On the rover's roof, a parachute release and a 920 MHz radio need a cover; ten a year. Measure from the middle of the roof's outer face: x rearward, y right, z up, in mm.

The release rises through the roof at x -3 to 20.5, y 25.5 to 61.5. Its crank, a 13 mm disc around (3.5, 50.5), turns under a wire end that reaches z = 18 and sweeps a quarter circle about the same point, at a radius of 5 and on the rear side. A metal block beside it, x 10 to 20 and y 39 to 61, reaches z = 10.3. A metal eye for the parachute cord, x 10 to 20 and y 52.5 to 61, reaches z = 18.8 and must stand free above everything else. The cord never pulls on this part.

Inside go the radio, 13 × 23 × 3, clear of metal, and a light sensor board, 10 × 5.6, that must see daylight. Five wires arrive from the y = 17 side. Screws of 2.2 mm come up through the roof at (-5.4, 21.5), (-5.4, 54) and (18, 21.5), 5 mm deep.

Expect dust and hard landings. Nothing may stand more than 60 above the axle, which is 28.5 below the roof.

The radio rules out metal, and ten a year rule out a mould, so this is a PA12 print with 1.5 mm walls.

The box is 30 × 46 mm and 18.5 mm high. That is 47 mm above the axle, and the eye stands 0.3 mm above the top, so the cord bears on metal. The eye's opening leaves 0.5 mm all round, so a loaded eye doesn't push the plastic.

A 20 × 16 mm window joins that opening. It lets the wire's end sweep at z = 18, above the ceiling at 17, and it lets daylight in. The sensor has a seat on the inner wall at the window's edge. The radio is glued under the ceiling toward the other end, clear of the crank and the eye.

The y = 17 wall has an 11 mm high mouth for the wires, above a sill that keeps the base stiff. Three bosses, 5 mm in diameter and 7 mm high with 1.7 mm pilots, take the screws.

Against dust, the y = 63 wall and both sides come right down to the roof. Nothing here needs a gap under them, and one of 2.5 mm under the y = 63 wall alone would be a 67.5 mm² way in. The mouth is 27 mm wide for five thin wires, so it is packed with foam around them, glued to the sill and ending short of y = 24: the release's pin slides back to y = 24.7 when it opens, and must not meet the foam. The window has to stay open for the wire's end, and dust will still come in there, so both boards are lacquered, with the antenna and the light sensor masked.

CAD program (CadQuery, mm):

```python
"""Top housing. z = 0 lies on the roof's outer face; only SENSOR_Z is counted from the axle."""

import cadquery as cq

TAPPING_PILOT = 1.7
BODY_W = 57
HALF = BODY_W / 2
HOUSING_BOX, HOUSING_H, HOUSING_WALL = (-8, 22, 17, 63), 18.5, 1.5
HOUSING_WINDOW = (-1.5, 18.5, 43.5, 59.5)
HOUSING_MOUTH_H, HOUSING_SILL_Y = 11, 25
HOUSING_SCREWS, HOUSING_BOSS_D, HOUSING_BOSS_H = [(-5.4, 21.5), (-5.4, 54), (18, 21.5)], 5, 7
DECK_X1 = 20
DECK_Y1 = 61
GUIDE_X = 10
GAP_Y0 = 54.5
EYE_BOX = (GUIDE_X, DECK_X1, GAP_Y0 - 2, DECK_Y1)
EYE_R = 3
EYE_PLAY = 0.5
SENSOR_X, SENSOR_Y, SENSOR_Z, SENSOR_L, SENSOR_W = HOUSING_WINDOW[1], 47, 42.5, 10, 5.6


def box_at(x, y, z, length, width, height):
    return cq.Workplane("XY", origin=(x, y, z)).box(length, width, height, centered=False)


def rounded_box(x0, x1, y0, y1, radius, z, height):
    return box_at(x0, y0, z, x1 - x0, y1 - y0, height).edges("|Z").fillet(radius)


x0, x1, y0, y1 = HOUSING_BOX
wall, eye = HOUSING_WALL, [edge + way * EYE_PLAY for edge, way in zip(EYE_BOX, (-1, 1, -1, 1))]
inner_l = x1 - x0 - 2 * wall

housing = rounded_box(*HOUSING_BOX, 0.6, 0, HOUSING_H).faces(">Z").edges().chamfer(0.3)
housing = (
    housing
    .cut(box_at(x0 + wall, HOUSING_SILL_Y, 0, inner_l, y1 - wall - HOUSING_SILL_Y, HOUSING_H - wall))
    .cut(box_at(x0 + wall, y0 + wall, wall, inner_l, HOUSING_SILL_Y - y0, HOUSING_H - 2 * wall))
    # mouth for the wires, packed with foam
    .cut(box_at(x0 + wall, y0, wall, inner_l, wall, HOUSING_MOUTH_H))
    # seat of the light sensor
    .union(box_at(SENSOR_X, SENSOR_Y - SENSOR_L / 2, SENSOR_Z - SENSOR_W / 2 - HALF,
                  x1 - wall - SENSOR_X, SENSOR_L, SENSOR_W + wall / 2))
    .cut(rounded_box(*HOUSING_WINDOW, 1, HOUSING_H - wall, wall))
    # opening for the parachute cord's metal eye
    .cut(rounded_box(*eye, EYE_R, HOUSING_H - wall, wall))
)

screws = cq.Workplane("XY").pushPoints(HOUSING_SCREWS)
housing = (
    housing
    .union(screws.circle(HOUSING_BOSS_D / 2).extrude(HOUSING_BOSS_H))
    .cut(cq.Workplane("XY").pushPoints(HOUSING_SCREWS).circle(TAPPING_PILOT / 2).extrude(HOUSING_BOSS_H))
)

result = housing
```
